- Joins the right side of a saddle block to an upright spine, with the saddle's height adjustable by 90 mm in steps under 10 mm.
- Datum: x to the right from the middle, y forward from the spine's rear face, z up from its lower end.
- Spine: 50 wide, 20 thick; M5 threads in the rear face at x 12, every 18 mm from z 12 to 156. The left half of that face is taken.
- Block: side face at x 28, y 60 to 160. M5 threads at y 68, 135 and 150, each at z 8 and 25, and at y 86, z 25.
- Another plate covers the block's side above z 36, from y 96 forward.
- The saddle's tail overhangs from y 44 forward, above z 102.
- Load: 350 N down at y 117, half the rider's share.
- Ten a year, indoors.

The part has to meet a side face and a rear face at right angles, so one bend in 3 mm 5052 sheet does it, laser-cut first.

The side plate lies on the block as an arm 35 mm high, under the neighbouring plate. At the last pair of screws, 350 N × 49 mm = 17 N·m bends it to about 37 MPa, with both holes taken off. Behind the saddle it steps up to 123 mm. That tall part stays within 34 mm of the spine's rear face, 10 mm clear of the saddle's tail.

The flange wraps behind the spine and stops 0.5 mm short of the middle. It has four holes at the spine's own 18 mm pitch and two more halfway between. Using one set or the other moves the saddle by 9 mm, with no need for closer threads in the spine. Full steps get four screws and half steps two.

The model, in FreeCAD:

```python
"""Right saddle cheek, drawn in its place on the machine: x runs to the left, y to the rear and z up from the floor. The brief's datum lies at (0, 162, 682)."""

import FreeCAD as App
import Part
from FreeCAD import Vector

CLEAR = {3: 3.4, 4: 4.5, 5: 5.5, 6: 6.6, 8: 9}
SPINE_Y = (142, 162)
SPINE_FOOT = 682
SADDLE_STEP, CHEEK_T, CHEEK_TOP, CHEEK_ROW = 18, 3, 805, 694
CHEEK_ROWS = [CHEEK_ROW + SADDLE_STEP * k for k in range(4)]
CHEEK_SCREWS, CHEEK_X = [(12, 690), (12, 707), (27, 690), (27, 707), (76, 707), (94, 690), (94, 707)], 12
BLOCK_W = 56
BLOCK_Y = (2, 102)
BLOCK_STEP = 717


def slab(corners, a, b):
    """Extrudes an outline through corners (y, z) or (y, z, radius) from x = a to x = b."""
    points = [Vector(a, c[0], c[1]) for c in corners]
    solid = Part.Face(Part.makePolygon(points + points[:1])).extrude(Vector(b - a, 0, 0))
    for c in corners:
        if len(c) > 2:
            middle = Vector((a + b) / 2, c[0], c[1])
            solid = solid.makeFillet(c[2], [e for e in solid.Edges if e.CenterOfMass.distanceToPoint(middle) < 0.01])
    return solid


def make_left_saddle_cheek():
    x, y, t = BLOCK_W / 2 + CHEEK_T, SPINE_Y[1] - CHEEK_T, CHEEK_T
    height = CHEEK_TOP - SPINE_FOOT
    side = slab([(BLOCK_Y[0], SPINE_FOOT, 2), (y, SPINE_FOOT), (y, CHEEK_TOP), (128, CHEEK_TOP, 3), (128, 745, 10), (104, BLOCK_STEP, 10), (BLOCK_Y[0], BLOCK_STEP, 2)], x - t, x)

    # quarter bend, with the flange beyond it
    centre = Vector(x - 2 * t, y, SPINE_FOOT)
    bend = Part.makeCylinder(2 * t, height, centre, Vector(0, 0, 1), 90)
    bend = bend.cut(Part.makeCylinder(t, height, centre))
    flange = Part.makeBox(x - 2 * t - 0.5, t, height, Vector(0.5, SPINE_Y[1], SPINE_FOOT))
    cheek = side.multiFuse([bend, flange]).removeSplitter()

    holes = [Part.makeCylinder(CLEAR[5] / 2, t, Vector(x - t, hy, hz), Vector(1, 0, 0)) for hy, hz in CHEEK_SCREWS]
    half_steps = [z + SADDLE_STEP / 2 for z in CHEEK_ROWS[::2]]
    holes += [Part.makeCylinder(CLEAR[5] / 2, t, Vector(CHEEK_X, SPINE_Y[1], z), Vector(0, 1, 0)) for z in CHEEK_ROWS + half_steps]
    return cheek.cut(holes)


part = make_left_saddle_cheek()

result = part.mirror(Vector(0, 0, 0), Vector(1, 0, 0))
Part.show(result)
```
